- Where a drone's rear right rotor arm leaves the pod, the skin has a plain 36 mm hole. This part covers it and leads the air smoothly round the joint.
- Datum: the arm's axis, which runs straight out sideways; distances from the aircraft's centre plane.
- Arm: carbon tube, 35 mm, which slides out through this part when it is changed.
- Pod's skin: 1.4 mm thick, at about 181 mm on the axis. It leans in toward the roof by about 25 degrees, and runs in toward the tail by about 33.
- The arm is held further in, by a sleeve that ends at 150 mm. At full thrust the rotor bends it by 63 N m there.
- No load may pass from arm to skin.
- Rain, sun, 27.5 m/s. 60 a year.

The skin meets the arm askew in two directions, so the foot of this fairing is different all the way round. That makes it a printed part: PA12 powder, painted like the pod and glued to it.

It is a hollow collar, 42.5 mm outside, that ends 217 mm from the centre plane. A 23 mm radius blends it into a thin skirt on the flank. The wall is about 2 mm, since it carries only air; the last 3 mm at the outer end are 2.75 mm thick, because the arm gets pushed through there.

The bore is 37 mm, 1 mm clear of the arm all round. Between the sleeve's end and the boss's mouth the arm itself bends by about 63,000 x 67² / (2 x 1.5e9) = 0.09 mm at full thrust. The sleeve gives as well. It is a carbon tube, 38 x 35.1 mm, carried 115 mm out on both sides. Even if it bends as one with the arm, it adds about 67,000 x 115 x 102 / 4.2e9 = 0.19 mm between its supports and 65,000 x 35 x 85 / 4.2e9 = 0.05 mm beyond them. That makes 0.33 mm, and the arm's play in the sleeve, the paint and the print's tolerance come on top. So a bore of 35.6 mm, 0.3 mm clear, would touch the arm at full thrust and load the skin. The skin's own hole is 0.5 mm clear; there, at 181 mm, the same three sums give only 0.02 + 0.12 + 0.03 = 0.17 mm. Whether the arm stays clear of both is to be tested. The gap has no seal, and rain can creep in, more than through a closer bore.

CAD program (FreeCAD, mm):

```python
"""Rear boss right. The origin lies on the arm's axis at the boss's outer end, 217 mm from the aircraft's centre plane; x outward, y forward, z up."""

import FreeCAD as App
import Part
from FreeCAD import Vector
from math import hypot, radians, sin, sqrt, tan

BOND = 0.15
TAIL_Y = -705
NOSE_SEAM_Y = 690
NOSE_Y = 750
ROOF_Z, ROOF_R = 636, 2250  # the pod's roof is flat across, and an arc lengthwise over its middle
BELLY_Z, DEADRISE = 62, 3  # bottom
SHOULDER_R, BROW_R, BROW_Y = 14, 70, (400, 600)  # the shoulders round out toward the nose
BILGE_R = 12


def roof_arc(y):
    return ROOF_Z - ROOF_R + sqrt(ROOF_R**2 - y**2)


POD_ROWS = [  # y; roof height; half widths at shoulder and chine; chine height; bilge half width and height
    (TAIL_Y, 527, 41, 90, 431, 85, 401),
    (-620, 549, 101, 152, 444, 124, 296),
    (-530, 573, 155, 209, 460, 164, 180),
    (-440, roof_arc(-440), 195, 251, 477, 199, 100),
    (-330, roof_arc(-330), 226, 283, 498, 230, 66),
    (-200, roof_arc(-200), 244, 300, 511, 242, BELLY_Z),
    (0, ROOF_Z, 249, 301, 509, 235, BELLY_Z),
    (200, roof_arc(200), 234, 290, 489, 218, BELLY_Z),
    (400, roof_arc(400), 197, 270, 452, 198, 69),
    (530, 571, 162, 251, 413, 186, 98),
    (620, 539, 132, 231, 376, 178, 139),
    (NOSE_SEAM_Y, 495, 105, 200, 345, 165, 195),
    (730, 443, 84, 155, 329, 137, 252),
    (NOSE_Y, 399, 68, 112, 323, 104, 292),
]
ARM_Y = -528
ARM_Z, BOSS_X = 520, 217
BOSS_D, BOSS_BLEND, BOSS_WALL = 42.5, 23, 2
BOSS_BORE = 37  # 1 mm clear of the arm all round, since the arm bends at full thrust


def fair(rows):
    """The natural cubic spline through rows, as a function of their first column."""
    at, n = [r[0] for r in rows], len(rows)
    h = [b - a for a, b in zip(at, at[1:])]
    columns = []
    for v in list(zip(*rows))[1:]:
        pivot, load, bend = [1] * n, [0] * n, [0] * n
        for i in range(1, n - 1):
            carry = h[i - 1] / pivot[i - 1] if i > 1 else 0
            pivot[i] = 2 * (h[i - 1] + h[i]) - carry * h[i - 1]
            load[i] = 6 * ((v[i + 1] - v[i]) / h[i] - (v[i] - v[i - 1]) / h[i - 1]) - carry * load[i - 1]
        for i in range(n - 2, 0, -1):
            bend[i] = (load[i] - h[i] * bend[i + 1]) / pivot[i]
        columns.append((v, bend))

    def value(s):
        i = min(max(sum(a <= s for a in at) - 1, 0), n - 2)
        a, b = (at[i + 1] - s) / h[i], (s - at[i]) / h[i]
        return [a * v[i] + b * v[i + 1] + ((a**3 - a) * m[i] + (b**3 - b) * m[i + 1]) * h[i] ** 2 / 6 for v, m in columns]

    return value


def steps(a, b, count):
    return [a + (b - a) * k / count for k in range(count + 1)]


def flip(p):
    return Vector(-p.x, p.y, p.z)


def rounded(points, radii):
    """A wire through points, with a radius at the corners that radii numbers."""
    arcs, ends, edges = {}, [], []
    for i, p in enumerate(points):
        ends.append((p, p))
        if i in radii:
            back, on = (points[i - 1] - p).normalize(), (points[(i + 1) % len(points)] - p).normalize()
            half = back.getAngle(on) / 2
            reach = radii[i] / tan(half)
            ends[i] = (p + back * reach, p + on * reach)
            middle = p + (back + on).normalize() * (radii[i] * (1 / sin(half) - 1))
            arcs[i] = [Part.Arc(ends[i][0], middle, ends[i][1]).toShape()]
    for i in range(len(points)):
        edges += [*arcs.get(i, []), Part.LineSegment(ends[i][1], ends[(i + 1) % len(points)][0]).toShape()]
    return Part.Wire(edges)


pod_row = fair(POD_ROWS)
SHELL_YS = [*steps(TAIL_Y, 600, 45), 625, 648, 670, NOSE_SEAM_Y]


def pod_corners(y, depth=0.0):
    """Roof middle, shoulder, chine, bilge and keel at y, that far under the skin."""

    def plain(s):
        roof, shoulder, chine, chine_z, bilge, bilge_z = pod_row(s)
        keel = bilge_z - bilge * tan(radians(DEADRISE)) * hypot(1, pod_row(s + 1)[5] - bilge_z)
        return [Vector(x, y, z) for x, z in ((0, roof), (shoulder, roof), (chine, chine_z), (bilge, bilge_z), (0, keel))]

    here, ahead, sides = plain(y), plain(y + 1), []
    for i in range(4):
        inward = Vector(0, 1, 0).cross(here[i + 1] - here[i]).normalize()
        sides.append([here[k] + inward * (depth * hypot(1, inward.dot(ahead[k] - here[k]))) for k in (i, i + 1)])
    middle = [Vector(0, y, 0), Vector(0, y, 1)]
    return [a + (b - a) * ((c - a).cross(d - c).y / (b - a).cross(d - c).y) for (a, b), (c, d) in zip([middle, *sides], [*sides, middle])]


def shoulder_r(y):
    share = min(max((y - BROW_Y[0]) / (BROW_Y[1] - BROW_Y[0]), 0), 1)
    return SHOULDER_R + (BROW_R - SHOULDER_R) * share**2 * (3 - 2 * share)


def pod_section(y, depth):
    _, shoulder, chine, bilge, keel = pod_corners(y, depth)
    upper, lower = shoulder_r(y) - depth, BILGE_R - depth
    return rounded([keel, bilge, chine, shoulder, flip(shoulder), flip(chine), flip(bilge)], {1: lower, 3: upper, 4: upper, 6: lower})


def flank_x(y, z):
    """Half width of the pod at y and z."""
    _, shoulder, chine, bilge, _ = pod_corners(y)
    far = shoulder if z > chine.z else bilge
    return chine.x + (far.x - chine.x) * (z - chine.z) / (far.z - chine.z)


def pod_body(depth):
    return Part.makeLoft([pod_section(y, depth) for y in SHELL_YS], True, False, False, 8)


def on_flank(y, z):
    """The right flank's tangent plane: x forward, y up the flank, z outward."""
    here, ahead, above = (Vector(flank_x(s, t), s, t) for s, t in ((y, z), (y + 1, z), (y, z + 1)))
    up = above - here
    outward = (ahead - here).cross(up)
    return App.Placement(here, App.Rotation(up.cross(outward), up, outward, "ZXY"))


def shift(x, y, z):
    return App.Placement(Vector(x, y, z), App.Rotation())


# Turns z along x
OUTWARD = App.Placement(Vector(0, 0, 0), App.Rotation(Vector(0, 1, 0), 90))
HALF_TURN = App.Placement(Vector(0, 0, 0), App.Rotation(Vector(0, 0, 1), 180))


def cylinder_down(radius, height, placement):
    """A cylinder with its top at placement."""
    cylinder = Part.makeCylinder(radius, height, Vector(0, 0, -height))
    cylinder.Placement = placement
    return cylinder


def boss_blend(depth):
    """The right boss, that far under its surface, on a block that lies in the flank."""
    flank = shift(-BOSS_X, -ARM_Y, -ARM_Z) * on_flank(ARM_Y, ARM_Z)
    block = cylinder_down(70, 20, flank * shift(0, 0, -3 - depth))
    stem = cylinder_down(BOSS_D / 2 - depth, 75, shift(-depth, 0, 0) * OUTWARD * HALF_TURN)
    blend = block.fuse(stem)
    foot = [e for e in blend.Edges if isinstance(e.Curve, Part.Ellipse) and e.Length < 200]
    return blend.makeFillet(BOSS_BLEND + depth, [max(foot, key=lambda e: e.BoundBox.Center.x)])


boss = boss_blend(0).cut(boss_blend(BOSS_WALL))
boss = boss.fuse(cylinder_down(BOSS_D / 2 - 1, 3, OUTWARD)).removeSplitter()
boss = boss.cut(cylinder_down(BOSS_BORE / 2, 200, shift(100, 0, 0) * OUTWARD))
boss = boss.cut(pod_body(-BOND).translated(Vector(-BOSS_X, -ARM_Y, -ARM_Z)))

result = min(boss.Solids, key=lambda s: s.CenterOfMass.Length)
Part.show(result)
```
